- Front plate at chest height on a control tower; it holds a touchscreen, a push button and a USB socket. Places are (right, up) from its centre, in mm.
- Space: 500 wide between two posts and 371 high between a rail and the next plate.
- It lies on two upright steel strips, each 25 wide, along the posts. Their M4 threads are at (±237.5, ±177.5); the strips are welded in and scatter slightly.
- Touchscreen, 2.3 kg, centred at (0, 18.5): case 344 x 230, front rim 362 x 248. Clips behind pull the rim against the plate.
- Push button with a 19 mm thread at (0, −144.5).
- USB socket, 23.6 in diameter, at (165, −144.5), fitted from behind. M3 screws at (+12, +10) and (−12, −10) from its centre.
- Pressed by fingers all day; must not give visibly. 30 a year.

The screen's opening takes 43 % of the plate away, so the remaining frame needs stiffening. Top and bottom edges are folded back by 14 mm. The sides stay flat, because they lie on the strips and are backed by them. For the same reason the folds end 27 mm from each side, just clear of the strips.

The plate is 498 x 369 mm, which leaves 1 mm of gap on each side. The screen's cut-out is 345 x 231 mm: 0.5 mm of play round the case, and at least 8 mm of sheet for the rim to cover and the clips to pull against. The button has a 19.5 mm hole. The USB socket has one of 24 mm with two 3.4 mm screw holes set diagonally.

Corner holes of 5.5 mm for M4 take up the strips' scatter.

DC01 of 1.5 mm is laser-cut in one pass, so all openings are true to each other, then folded and powder-coated.

CAD program (OpenSCAD, mm):

```openscad
// Screen fascia.

$fn = 96;
eps = 0.01;

SIDES = [-1, 1];
CLEAR_3 = 3.4;
WIDTH = 1250;
TUBE = 40;
SHEET = 1.5;
TOWER_X = 670;
TOWER_W = WIDTH - TOWER_X - 2 * TUBE;
SEAM = 1;
PANEL_LIP = 14;
PANEL_HOLE = 5.5;  // takes up the scatter of the welded strips
STRIP_W = 25;
FASCIA_EDGE = 7;
SCREEN_FASCIA = [970, 1339];
FASCIA_SCREW_X = (TOWER_W - STRIP_W) / 2;
SCREEN_Z = 1173;
SCREEN_CASE = [344, 230];
BUTTON_Z = 1010;
BUTTON_HOLE = 19.5;
USB_X = 165;
USB_HOLE = 24;
USB_SCREW = [12, 10];

function corners(across, along) =
    [for (i = SIDES, j = SIDES) [i * across / 2, j * along / 2]];

function arc(centre, r, from, to, steps = 24) =
    [for (i = [0:steps])
        let (a = from + (to - from) * i / steps)
        centre + r * [cos(a), sin(a)]];

// Holes right through, along z.
module pierce(d, places, reach = 100) {
    for (p = places)
        translate(p) cylinder(d = d, h = 2 * reach, center = true);
}

module slab(w, h, r, zs, centre = [0, 0]) {
    translate([centre.x, centre.y, zs[0]])
        linear_extrude(zs[1] - zs[0])
            offset(r) square([w - 2 * r, h - 2 * r], center = true);
}

// A lip folded toward -z, inner radius t; the section's origin is its outer corner.
module flange(length, lip, t) {
    bend = [-2 * t, -2 * t];
    linear_extrude(length, center = true)
        polygon(concat(
            [[-2.5 * t - eps, 0], [-2.5 * t - eps, -t]],
            arc(bend, t, 90, 0),
            [[-t, -lip], [0, -lip]],
            arc(bend, 2 * t, 0, 90)
        ));
}

// A sheet with its face on z = 0 and two edges folded back; flat ears stay at the corners for screws.
module tray(w, h, t, lip, ear) {
    relief = 2.5 * t;
    translate([0, 0, -t])
        linear_extrude(t) {
            square([w, h - 2 * relief], center = true);
            for (p = corners(w - ear + t, h - ear + t))
                translate(p) square(ear - t, center = true);
        }
    for (side = SIDES)
        translate([0, side * h / 2, 0])
            rotate([90, 0, side * 90])
                flange(w - 2 * ear, lip, t);
}

module fascia(span) {
    height = span[1] - span[0];
    difference() {
        tray(TOWER_W - 2 * SEAM, height, SHEET, PANEL_LIP, STRIP_W + 2 * SEAM);
        pierce(PANEL_HOLE, corners(2 * FASCIA_SCREW_X, height - 2 * FASCIA_EDGE));
    }
}

middle = (SCREEN_FASCIA[0] + SCREEN_FASCIA[1]) / 2;

difference() {
    fascia(SCREEN_FASCIA);
    slab(SCREEN_CASE[0] + SEAM, SCREEN_CASE[1] + SEAM, 1, [-SHEET - eps, eps], [0, SCREEN_Z - middle]);
    pierce(BUTTON_HOLE, [[0, BUTTON_Z - middle]]);
    pierce(USB_HOLE, [[USB_X, BUTTON_Z - middle]]);
    pierce(CLEAR_3, [for (side = SIDES) [USB_X, BUTTON_Z - middle] + side * USB_SCREW]);
}
```
